- Guides a flat three-core lead out of a small servo's housing, keeps it from kinking at the wall, and stops tugs from reaching the solder joints.
- Datum: the lead's centre line where it crosses the outer face of the end wall.
- Lead: three cores of 1.1 mm side by side, 3.3 x 1.1 mm.
- Opening: 4.6 mm wide and 2.05 mm high, centred on the lead, in a wall about 0.95 mm thick. It is open at the top during assembly, and a tongue then closes it from above.
- Inside, the lead begins to bend about 2.0 mm behind the datum.
- Outside, a mounting tab overhead ends 6.3 mm from the wall.
- The lead is bent by hand in any direction when the servo is fitted. Outdoor use, dust and humid air.
- 50,000 a year.

The part must bend with the lead and also grip it, so it is moulded in soft TPE. A side core forms the passage for the lead.

The passage is 3.34 x 1.14 mm, just loose enough to thread the lead through. The neck is 2.4 mm high in an opening of 2.05 mm. When the tongue closes, it squeezes the neck by 0.35 mm and shuts the passage onto the lead.

An inner flange 0.8 mm thick and 6.0 x 3.6 mm overlaps the opening by 0.7 mm at each side, so a tug pulls it against the wall.

Outside, the body tapers from 6.0 x 3.6 mm to 4.7 x 2.1 mm over about 6 mm. It gets softer toward the tip, which spreads the bend along the lead, and it ends just short of the tab's edge.

The part in CadQuery (millimetres):

```python
"""Strain relief. Built along x about the lead's centre line. x = 0 is the middle of the housing; the datum on the end wall's outer face is at x = 13.02."""

import math
import cadquery as cq

LENGTH = 26.4
SEAM_Z = 17.0
CASE_DRAFT = 1.0
CASE_WALL = 1.0
SNUG = 0.05
CORE_D, LEAD_Z = 1.1, 6.5
RELIEF_TIP_X, RELIEF_ROOT, RELIEF_TIP, RELIEF_CORNER = 19.0, (6.0, 3.6), (4.7, 2.1), 0.5
RELIEF_NECK, RELIEF_FLANGE_T = (4.6, 2.4), 0.8
RELIEF_BORE = (3 * CORE_D + 0.04, CORE_D + 0.04)
RELIEF_SQUEEZE = 0.35  # the slot is this much lower than the neck, so that the relief grips the lead
SLOT_Z = LEAD_Z - (RELIEF_NECK[1] - RELIEF_SQUEEZE) / 2


def end_wall_x(z, inset=0.0):
    """Where the lower case's drafted end wall stands at height z."""
    return LENGTH / 2 - inset - (SEAM_Z - z) * math.tan(math.radians(CASE_DRAFT))


outer, inner = end_wall_x(LEAD_Z + RELIEF_ROOT[1] / 2), end_wall_x(SLOT_Z, CASE_WALL) - SNUG
root = cq.Sketch().rect(*RELIEF_ROOT).vertices().fillet(RELIEF_CORNER).reset()
tip = cq.Sketch().rect(*RELIEF_TIP).vertices().fillet(RELIEF_CORNER).reset()
relief = (
    cq.Workplane("YZ", origin=(outer, 0, 0))
    .placeSketch(root, tip.moved(cq.Location(cq.Vector(0, 0, RELIEF_TIP_X - outer))))
    .loft()
    .faces(">X")
    .edges()
    .fillet(0.2)
)

# Neck and inner flange
neck = cq.Workplane("YZ", origin=(inner, 0, 0)).rect(*RELIEF_NECK).extrude(outer - inner)
flange = cq.Workplane("YZ", origin=(inner, 0, 0)).placeSketch(root).extrude(-RELIEF_FLANGE_T)
bore = cq.Workplane("YZ").slot2D(*RELIEF_BORE).extrude(RELIEF_TIP_X + 1)

result = relief.union(neck).union(flange).cut(bore)
```
